A therapist shuts off one finger of an air-driven glove with a small quarter-turn valve, and this is its stationary half; 150,000 are needed a year. Two silicone tubes, 6.5 x 3.5 mm, arrive from opposite sides on one axis, and an oiled plug of soft plastic stands square to them: 6.8 mm across at the tubes' axis, tapering by 1.5 degrees a side toward its lower end, with a 2 mm cross bore, a hub face 6.15 mm above the axis and a snap catch 6.65 mm below it. Two opposite lugs under the hub, each 40 degrees wide and 2.4 mm deep, must be stopped at 0 and 90 degrees; the valve has to seal from -60 to 150 kPa and keep its setting by friction alone.

Friction and sealing both come from the fit, so the bore is the part that matters. It has the plug's taper and is 6.6 mm at the tubes' axis, 0.2 mm smaller than the plug. With both held to 0.07 mm, the fit stays between 0.06 and 0.34 mm tight. One pin forms the whole bore, so no seam crosses the seal.

The tight plug keeps the wall stretched for years, in contact with oil. That can crack polycarbonate; acetal stands it and slides well. The barrel is 9.6 mm across, which leaves 1.5 mm of wall at the tubes' axis. It runs from 6.5 mm below the axis to 6 mm above, so the plug has 0.15 mm of play at each end.

Two notches of 130 degrees in the top rim let the 40 degree lugs turn by exactly 90. The tubes push over barbs with a 4.8 mm crest that reach 10 mm from the centre, each with a passage of 2 mm at the bore.

The model, in build123d:

```python
"""Valve body."""

import math
from functools import cache
from build123d import *

DRAFT = 1
FINE_DRAFT = 0.6
AIR_D = 2  # passage of the barbs
BARB_D, BARB_CREST, BARB_TIP, BARB_CONE = 4.1, 4.8, 3.7, 2.5
BARREL_D, BARREL_BORE, BARREL_LOW, BARREL_TOP, VALVE_REACH = 9.6, 6.6, -6.5, 6, 10
PLUG_TAPER = 1.5
STOP_H, STOP_ARC, VALVE_TURN = 2.4, 40, 90


def tan(degrees):
    return math.tan(math.radians(degrees))


def half_section(points):
    """A profile of (along, radius) points, to be revolved about X."""
    return Face(Wire.make_polygon([(x, r, 0) for x, r in points]))


def barb_profile(root, tip):
    return [(root, BARB_D / 2), (tip - BARB_CONE, BARB_D / 2), (tip - BARB_CONE, BARB_CREST / 2), (tip, BARB_TIP / 2)]


@cache
def barb(reach):
    """A solid hose barb from the origin along X."""
    with BuildPart() as part:
        revolve(half_section([(0, 0), *barb_profile(0, reach), (reach, 0)]), Axis.X)
    return part.part


def pin(d, length, draft=FINE_DRAFT):
    """A drafted post or core pin on Z, d across at its tip."""
    return Solid.make_cone(d / 2 + length * tan(draft), d / 2, length)


def passage(reach, heading=0):
    """An air passage from the origin outward in the XY plane, drafted for its core pin."""
    return Rot(0, 0, heading) * Pos(reach, 0, 0) * Rot(0, -90, 0) * pin(AIR_D, reach)


def sector(radius, start, arc):
    """A slice of a disc about Z."""
    with BuildSketch() as sketch:
        with BuildLine():
            rim = CenterArc((0, 0), radius, start, arc)
            Polyline(rim @ 1, (0, 0), rim @ 0)
        make_face()
    return sketch.face()


def seat_radius(z):
    """The valve's bore narrows toward the catch."""
    return BARREL_BORE / 2 + z * tan(PLUG_TAPER)


def valve_bore():
    return Solid.make_cone(seat_radius(BARREL_LOW), seat_radius(BARREL_TOP), BARREL_TOP - BARREL_LOW, Plane.XY.offset(BARREL_LOW))


def drafted(outline, start, end, draft=DRAFT):
    """An outline at height start, drawn in by its draft toward height end."""
    upright = Solid.extrude_taper(outline, (0, 0, abs(end - start)), draft)
    return Pos(0, 0, start) * (upright if end > start else upright.mirror(Plane.XY))


with BuildPart() as part:
    add([drafted(Face(Wire.make_circle(BARREL_D / 2)), 0, end) for end in (BARREL_TOP, BARREL_LOW)])
    with PolarLocations(0, 2):
        add(barb(VALVE_REACH))
    add([valve_bore(), *[passage(VALVE_REACH, heading) for heading in (0, 180)]], mode=Mode.SUBTRACT)
    chamfer(part.edges().filter_by(GeomType.CIRCLE).group_by(Axis.Z)[-1].sort_by(SortBy.RADIUS)[0], 0.35)
    for start in (0, 180):  # quarter-turn notches
        extrude(Pos(0, 0, BARREL_TOP - STOP_H) * sector(BARREL_D, start - STOP_ARC / 2, VALVE_TURN + STOP_ARC), STOP_H, mode=Mode.SUBTRACT)

result = part.part
```
